- One of four corner stops that keep a load carrier in place on a vehicle's flat top.
- Each is held at one corner of a rectangle of 380 x 450 mm, where an M5 thread lies 7 mm below the top surface. That surface is a hatch, to which the stop is also glued.
- The hatch has a lift knob on an M4 stud, 30 mm across and 16 mm high. It stands 30 mm inside the middle of one 450 mm side of the rectangle.
- The carrier's base is 360 x 430 mm with corner radius 10. People set it down by hand, so it needs about 2 mm of play on each side.
- Loaded, it weighs 200 kg. Hard braking at 4.2 m/s² pushes with 840 N, shared by two guides.
- Nothing may snag hands or sleeves.
- Indoor use, painted surroundings, 400 a year.

With its screw at the corner of the rectangle, a stop has to reach 8 mm inward to leave a pocket of 364 × 434 mm. That gives the carrier 2 mm on each side. I make the guide a flat angle with legs 16 mm wide, centred on the screw, and each leg reaches 34 mm from the screw, along the carrier's side.

It is laser cut from 6 mm 5052 sheet, with no bends. All corners have a radius of 7 mm: outside for hands and sleeves, inside to suit the carrier's own 10 mm corner. Tumbling takes off the cut edges.

Past the carrier's rounded corner, about 7 mm of a leg's straight edge bears on its side, so 420 N presses with 420 / (7 × 6) = 10 MPa, which the alloy bears easily. The push acts about 23.5 mm from the screw, so it also turns the guide with 420 × 0.0235 = 10 N·m. The screw alone holds only about 5000 N × 0.15 × 0.005 m = 4 N·m by friction, so the guide needs its glue. That has about 1000 mm² and sees about 1 MPa, which a structural adhesive bears easily. The M5 screw is countersunk. Its 11.2 mm head leaves 2.4 mm of metal on each side and nothing that stands up.

The hatch's lift knob is in the way, though. A flat carrier base would rest on it, and that end would ride about 17 mm up, over the 6 mm guides. The knob must be unscrewed before a carrier is set down, and go back in only to lift the hatch.

The model, in CadQuery:

```python
"""Corner guide. A low angle that locates a load on the hatch; its legs point along +x and +y."""

import cadquery as cq

CLEAR = {2.5: 2.9, 3: 3.4, 4: 4.5, 5: 5.5, 6: 6.6, 8: 9, 10: 11}
SUNK_HEAD = 2.24  # ISO 10642 head over thread diameter
GUIDE_LEG = 34
GUIDE_W = 16
GUIDE_H = 6

guide = (
    cq.Workplane("XY")
    .polyline(
        [
            (-GUIDE_W / 2, -GUIDE_W / 2),
            (GUIDE_LEG, -GUIDE_W / 2),
            (GUIDE_LEG, GUIDE_W / 2),
            (GUIDE_W / 2, GUIDE_W / 2),
            (GUIDE_W / 2, GUIDE_LEG),
            (-GUIDE_W / 2, GUIDE_LEG),
        ]
    )
    .close()
    .extrude(GUIDE_H)
    .edges("|Z")
    .fillet(GUIDE_W / 2 - 1)
    .faces(">Z")
    .workplane(origin=(0, 0, GUIDE_H))
    .cskHole(CLEAR[5], SUNK_HEAD * 5, 90)
)

result = guide
```
